- Sheets for a six-pole rotor core, stacked 90 mm long, that carries surface magnets and passes their torque to the shaft.
- Shaft: 16.96 mm seat with one keyway 3.98 mm wide, whose floor is 7.1 mm from the axis. The core slides on and is glued.
- Magnets: flat underneath, 12.4 mm wide, 2.7 mm high in the middle, glued on. Their outer faces must lie on a 15.2 mm radius, under a band.
- The keyway must line up with the middle of a magnet, because the feedback device is keyed to the same line.
- Torque 9 N m peak, in both directions; 6000 rpm.
- Quantity: 216,000 sheets a year for 1,200 cores.

The magnets' flat undersides ask for a hexagon, and 15.2 less 2.7 mm puts each flat 12.5 mm from the axis. The sheet is 0.5 mm M400-50A with bonding varnish. A progressive die cuts it, and baking turns the sheets into a solid core.

- A nib 0.7 mm high at each corner leaves 12.6 mm between neighbours. Each magnet then finds its place within 0.1 mm a side while its glue sets.
- The 17 mm bore leaves a thin glue line on the shaft and 4 mm of iron under the flats.
- A tongue 3.9 mm wide, reaching in to 7.3 mm radius, runs in the keyway under the middle of one flat. It fixes the pole's angle and backs up the glue. Alone at 9 N m it would carry 1.16 kN on about 85 mm², or 14 MPa.

The part in build123d (millimetres):

```python
"""Rotor lamination."""

from build123d import *

SHEET = 0.5
POLES, CORE_FLATS, CORE_BORE, NIB_H = 6, 25, 17, 0.7
MAGNET_W = 12.4
MAGNET_PLAY = 0.1
TONGUE_W = 3.9
TONGUE_R = 7.3
KEY_W = 4


def rotor_outline():
    """Six flats, with a nib at each corner that spaces the magnets."""
    flat, half = CORE_FLATS / 2, MAGNET_W / 2 + MAGNET_PLAY
    one = [(flat + NIB_H, -half), (flat, -half), (flat, half), (flat + NIB_H, half)]
    return [tuple(Vector(p).rotate(Axis.Z, 360 / POLES * k))[:2] for k in range(POLES) for p in one]


with BuildSketch() as bore:
    Circle(CORE_BORE / 2)
    with Locations((TONGUE_R, 0)):
        Rectangle(KEY_W, TONGUE_W, align=(Align.MIN, Align.CENTER), mode=Mode.SUBTRACT)
with BuildPart() as sheet:
    with BuildSketch():
        Polygon(*rotor_outline(), align=None)
        add(bore.sketch, mode=Mode.SUBTRACT)
    extrude(amount=SHEET)

result = sheet.part
```
